The floor of a phone holder, slung under a small aircraft, has two jobs: it presses the phone up against a roof, and it carries a sensor box beneath. With the datum at the holder's centre, four M3 posts from the roof meet it at x ±71, y ±43. The box hangs on four M3 posts at x -29 and -50, y 10 and 34. Phone and box together weigh 0.33 kg, and a hard landing triples that to about 10 N. The phone is up to 162 mm long and 79 mm wide and lies on a foam pad 150 mm long. A single floor is made per year.

Taken as a beam between the end posts, with the whole 10 N in the middle, the plate sees 10 x 142 / 4 = 355 N mm. Plywood 95 mm wide and 3 mm thick has a section modulus of 142 mm³, so the stress is about 2.5 MPa. That is ample, and a laser cuts the piece from sheet without tooling.

The plate is 156 mm long, which leaves 7 mm beyond the end posts' centres and 3 mm at each end of the pad. The longest phone overhangs it by 3 mm at either end. The width of 95 mm leaves about 3 mm of wood outside the holes at y ±43.

All eight holes are 3.2 mm, for M3 screws, and the four corners are rounded to 2 mm.

The part in CadQuery (millimetres):

```python
"""Lower phone plate."""

import cadquery as cq

M3_CLEAR = 3.2
PLY_T = 3
PLY_W = 95
LOWER_L = 156
CLAMPS = [(x, y) for x in (-71, 71) for y in (-43, 43)]
BOX_Y = 22
BOX_POSTS = [(x, y) for x in (-29, -50) for y in (BOX_Y + 12, BOX_Y - 12)]

holes = [*CLAMPS, *BOX_POSTS]

result = (
    cq.Workplane("XY")
    .rect(LOWER_L, PLY_W)
    .extrude(PLY_T)
    .edges("|Z")
    .fillet(2)
    .faces(">Z")
    .workplane(origin=(0, 0, PLY_T))
    .pushPoints(holes)
    .hole(M3_CLEAR)
)
```
